Inside a hollow robot joint, wires must pass a motor shaft spinning at 3,030 rpm. The part that shields them also carries the output's angle back to an encoder behind the motor. Positions count from the front face of the encoder's magnet ring, positive toward the output.

- Clear way for the wires and their plugs: 20 mm.
- Motor shaft: 26 mm bore, from 4.5 to 96.3.
- Output hub: 23 mm bore, 97.1 to 111.35, with two M3 set screws at 108.35, at 45° and 315°. The angle must come back after removal, which is to the rear.
- Magnet ring: 25 mm bore, 0 to −1.7. Behind it a 25 × 32 × 4 mm bearing.
- Encoder's read head, which stands still: 28 mm bore, 0.5 to 2.1.
- A sensor's lead, 2.4 mm wide and 1 mm thick, enters at 180°, 105.3 to 106.3.
- Turns with the output, up to half a turn each way; carries no joint torque.
- 400 a year.

Between a 20 mm cable way and a 26 mm spinning bore there are 3 mm a side to share. I give half to the wall and half to the gap: 23 mm outside, turned from 6061-T6.

The rear steps up to 25 mm for the magnet ring and bearing. A 27 mm collar in front of them is the stop that sets the ring's position. It lies behind the motor shaft's end, so the whole tube still draws out to the rear.

At the front, two shallow flats meet the set screws. They make the angle repeat, and any burr stays below the 23 mm diameter that must slide out. Both screws push toward the same side, so the tube always beds on the same part of the hub's bore. A slot 3 mm wide, open at the front, lets the sensor's lead in as the tube slides home.

The model, in FreeCAD:

```python
"""Cable tube 32. It turns with the output, shields the wires from the motor shaft, and brings the output's angle to the encoder.
z points to the output. The magnet ring's front face, from which the brief counts, lies at z = -58.5."""

import FreeCAD as App
import Part
from FreeCAD import Vector

LEAD_IN = 0.5
EDGE_BREAK = 0.3
PILOT_PLAY = 0.02
BEARING_PLAY = 0.02
FLANGE_T = 8
SPIGOT_L = 4
THIN_BEARING_W = 4
PLATE_HUB = 6.5
BRAKE_L = 12
SHAFT_TAIL = 3.5
MAGNET_RING_W = 1.2
RING_BOSS = 0.5
READ_GAP = 0.5
CARRIER_LIP = 0.8
SHIM_T, HUB_SHIM_T, HUB_PILOT, TUBE_COLLAR, TUBE_FLAT, TUBE_FLAT_L = 0.3, 0.15, 4, 1.5, 0.3, 6
GAUGE_SLOT = 3
BOARD_T = 1.6
TUBE_SET_ANGLES = (45, 315)


class Module:
    """One size of joint drive; sizes are diameters unless they end in _l, _t, _w, _r or _z."""

    def __init__(self, gear_l, screw, stator_l, tube, bore, rim_t, hub):
        self.gear_l = gear_l
        self.screw = screw
        self.stator_l = stator_l
        self.tube = tube
        self.bore = bore
        self.rim_t = rim_t
        self.hub = hub

    tube_body = property(lambda m: m.bore + 3)
    gear_z = property(lambda m: FLANGE_T + m.gear_l)
    sensor_z = property(lambda m: m.gear_z + SHIM_T)
    rim_z = property(lambda m: m.sensor_z + m.rim_t)
    rib_z = property(lambda m: m.rim_z + m.screw - 1.5)
    wall_z = property(lambda m: m.rim_z + m.screw + 1)
    hub_z = property(lambda m: m.wall_z + HUB_PILOT)
    face_z = property(lambda m: m.hub_z - HUB_SHIM_T)
    rear_z = property(lambda m: -SPIGOT_L - 2 - m.stator_l)
    brake_z = property(lambda m: m.rear_z - PLATE_HUB)
    brake_end_z = property(lambda m: m.brake_z - BRAKE_L)
    tail_z = property(lambda m: m.brake_end_z - SHAFT_TAIL)
    motor_ring_z = property(lambda m: m.tail_z - 0.7 - MAGNET_RING_W)
    reader_z = property(lambda m: m.motor_ring_z - READ_GAP - BOARD_T)
    output_ring_z = property(lambda m: m.reader_z - READ_GAP)
    tube_bearing_z = property(lambda m: m.output_ring_z - MAGNET_RING_W - RING_BOSS - THIN_BEARING_W)
    end_z = property(lambda m: m.tube_bearing_z - CARRIER_LIP)


LARGE = Module(gear_l=27.7, screw=5, stator_l=26, tube=25, bore=20, rim_t=7, hub=62)


def block(x=(-200, 200), y=(-200, 200), z=(-200, 400)):
    return Part.makeBox(x[1] - x[0], y[1] - y[0], z[1] - z[0], Vector(x[0], y[0], z[0]))


def corners(profile):
    """Radius and z of a turned outline that is given as (diameter, z) or (diameter, z, chamfer)."""
    points, out = [Vector(p[0] / 2, 0, p[1]) for p in profile], []
    for k, p in enumerate(points):
        near = (points[k - 1], points[(k + 1) % len(points)])
        out += [p + (q - p).normalize() * profile[k][2] for q in near] if len(profile[k]) > 2 else [p]
    return out


def section(profile):
    points = corners(profile)
    return Part.Face(Part.makePolygon(points + [points[0]]))


def beyond_flats(width, start, end, angles):
    """What is cut away to leave flats at half this width from the axis."""
    return [block(x=(width / 2, 100), z=(start, end)).rotated(Vector(0, 0, 0), Vector(0, 0, 1), angle) for angle in angles]


def tube_profile(m):
    body, seat, collar, front = m.tube_body - PILOT_PLAY, m.tube - BEARING_PLAY, m.output_ring_z + TUBE_COLLAR, m.face_z - LEAD_IN
    return [(m.bore, front, LEAD_IN), (body, front, EDGE_BREAK), (body, collar), (m.tube + 2, collar), (m.tube + 2, m.output_ring_z), (seat, m.output_ring_z),
            (seat, m.end_z, EDGE_BREAK), (m.bore, m.end_z, LEAD_IN)]


def gauge_slot(m):
    return block((-m.hub / 2, 0), (-GAUGE_SLOT / 2, GAUGE_SLOT / 2), (m.rib_z, m.face_z))


m = LARGE

tube = section(tube_profile(m)).revolve(Vector(0, 0, 0), Vector(0, 0, 1), 360)
for flat in beyond_flats(m.tube_body - 2 * TUBE_FLAT, m.face_z - TUBE_FLAT_L, m.face_z, TUBE_SET_ANGLES):
    tube = tube.cut(flat)
tube = tube.cut(gauge_slot(m))

result = tube
Part.show(result)
```
